We need the moving block that joins a ball nut to a guide block and offers a mounting face. Heights are from the guide block's top, lengths from the face that takes the nut's flange.

- Guide block: 27 wide, M3 threads on 20 across × 15 along, centred at 44.5. One side is its reference.
- Nut: axis 17 up, body 28 × 37, flange 48 wide, six M5 on a 38 circle at 0, 180 and ±45, ±135 degrees. The 16 mm screw runs on through.
- Mounting face: 37 up, four M4 on a 25 square, centred at 31.5.
- A switch flag on either side: two M3, 12 and 22 up, at 31.5.

The next carriage runs alongside at 48.5 centres. Keep the length under 64. The rail's profile is 13 below the block's top. Loads: 10 kg on the face, 12 N m tipping, 530 N stall. One version runs without a nut. 1,500 a year, no dedicated tooling.

Everything here is a bore, a face or a thread held to one another, so I mill it from solid 6061-T6 and anodise it black.

It is 48 mm wide, as wide as the flange, which leaves 0.5 mm to the neighbour, and 63 mm long. The nut's bore is 28 mm and 38 mm deep; behind it an 18 mm passage clears the screw by 1 mm all round.

Below, a channel 28 mm wide and 6 mm deep straddles the guide block. It is offset 0.5 mm, so that one wall bears on the block's reference side and the other has 1 mm of play.

The guide block's screws are the awkward ones, since they lie under the bore. I reach them from the mounting face through 6 mm holes. Their heads sit 3 mm above the guide block's top, below the nut's seat. They must be tightened before the nut goes in, because it covers the front pair. Threads for flags are cut in both sides, so one part serves every position.

The part in CadQuery (millimetres):

```python
"""Carriage. z is up from the underside of the rail's profile, 33 below the guide block's top; y runs from the face that takes the nut's flange."""

import math
import cadquery as cq

AXIS_H = 50
LEAD_IN = 0.5
CORE = {3: 2.5, 4: 3.3, 5: 4.2, 10: 9}
CLEAR = {3: 3.4, 4: 4.5, 5: 5.5}
DRILL_PAST = 1.3  # full drill diameter below a blind thread
DRILL_POINT = 140
PROFILE_H = 20
BLOCK_W = 27
BLOCK_TOP = 13
BLOCK_HOLES = (20, 15)
NUT_D, NUT_L = 28, 37  # SFS1610, 47 long with its flange
FLANGE_PCD = 38
FLANGE_ANGLES = (-45, 0, 45, 135, 180, 225)
CARRIAGE_W, CARRIAGE_L, CARRIAGE_UNDER, CARRIAGE_TOP = 48, 63, 27, 70
CHANNEL_W = 28  # its right wall bears on the block's reference side
PASSAGE_D = 18
NUT_SEAT_L = NUT_L + 1
BLOCK_Y = 44.5
ACCESS_D = 6
BLOCK_SCREW_Z = 36  # the button heads lie below the nut's seat
TOOL_PITCH, TOOL_THREAD = 25, 7.7
FLANGE_THREAD = 11.3
FLAG_HOLE_Z, FLAG_THREAD = (45, 55), 5.5
BLOCK_FACE = PROFILE_H + BLOCK_TOP
CHANNEL_X = (BLOCK_W - CHANNEL_W) / 2


def grid(across, along, centre=(0, 0)):
    return [(centre[0] + i * across / 2, centre[1] + j * along / 2) for j in (-1, 1) for i in (-1, 1)]


def polar(radius, degrees, centre=(0, 0)):
    return centre[0] + radius * math.cos(math.radians(degrees)), centre[1] + radius * math.sin(math.radians(degrees))


TOOL_HOLES = grid(TOOL_PITCH, TOOL_PITCH, (0, CARRIAGE_L / 2))
ACCESS_HOLES = grid(*BLOCK_HOLES, (0, BLOCK_Y))
FLANGE_HOLES = [polar(FLANGE_PCD / 2, a) for a in FLANGE_ANGLES]


def blind_threads(face, points, d, depth):
    """Blind threaded holes, to be cut into a face at its points."""
    core = CORE[d] / 2
    drill_end = depth + DRILL_PAST
    tip = drill_end + core / math.tan(math.radians(DRILL_POINT / 2))
    hole = (
        cq.Workplane("XZ")
        .polyline([(0, 0), (d / 2, 0), (d / 2, -depth), (core, -depth), (core, -drill_end), (0, -tip)])
        .close()
        .revolve(360, (0, 0), (0, 1))
        .val()
    )
    return face.pushPoints(points).eachpoint(lambda loc: hole.moved(loc), useLocalCoordinates=True)


channel = cq.Workplane("XY", origin=(CHANNEL_X, 0, CARRIAGE_UNDER)).box(
    CHANNEL_W, CARRIAGE_L, BLOCK_FACE - CARRIAGE_UNDER, centered=(True, False, False)
)

nut_seat = (
    cq.Workplane("XY", origin=(0, 0, AXIS_H))
    .polyline([
        (0, 0),
        (NUT_D / 2 + LEAD_IN, 0),
        (NUT_D / 2, LEAD_IN),
        (NUT_D / 2, NUT_SEAT_L),
        (PASSAGE_D / 2, NUT_SEAT_L),
        (PASSAGE_D / 2, CARRIAGE_L),
        (0, CARRIAGE_L),
    ])
    .close()
    .revolve(360, (0, 0), (0, 1))
)

front = cq.Workplane("XZ", origin=(0, 0, AXIS_H))
top = cq.Workplane("XY", origin=(0, 0, CARRIAGE_TOP))
left = cq.Workplane("ZY", origin=(-CARRIAGE_W / 2, 0, 0))
right = cq.Workplane("YZ", origin=(CARRIAGE_W / 2, 0, 0))

carriage = (
    cq.Workplane("XY", origin=(0, 0, CARRIAGE_UNDER))
    .box(CARRIAGE_W, CARRIAGE_L, CARRIAGE_TOP - CARRIAGE_UNDER, centered=(True, False, False))
    .cut(channel)
    .cut(nut_seat)
    .cut(blind_threads(front, FLANGE_HOLES, 5, FLANGE_THREAD))
    .copyWorkplane(top)
    .pushPoints(ACCESS_HOLES)
    .cboreHole(CLEAR[3], ACCESS_D, CARRIAGE_TOP - BLOCK_SCREW_Z)
    .cut(blind_threads(top, TOOL_HOLES, 4, TOOL_THREAD))
    .cut(blind_threads(left, [(z, CARRIAGE_L / 2) for z in FLAG_HOLE_Z], 3, FLAG_THREAD))
    .cut(blind_threads(right, [(CARRIAGE_L / 2, z) for z in FLAG_HOLE_Z], 3, FLAG_THREAD))
)

result = carriage
```
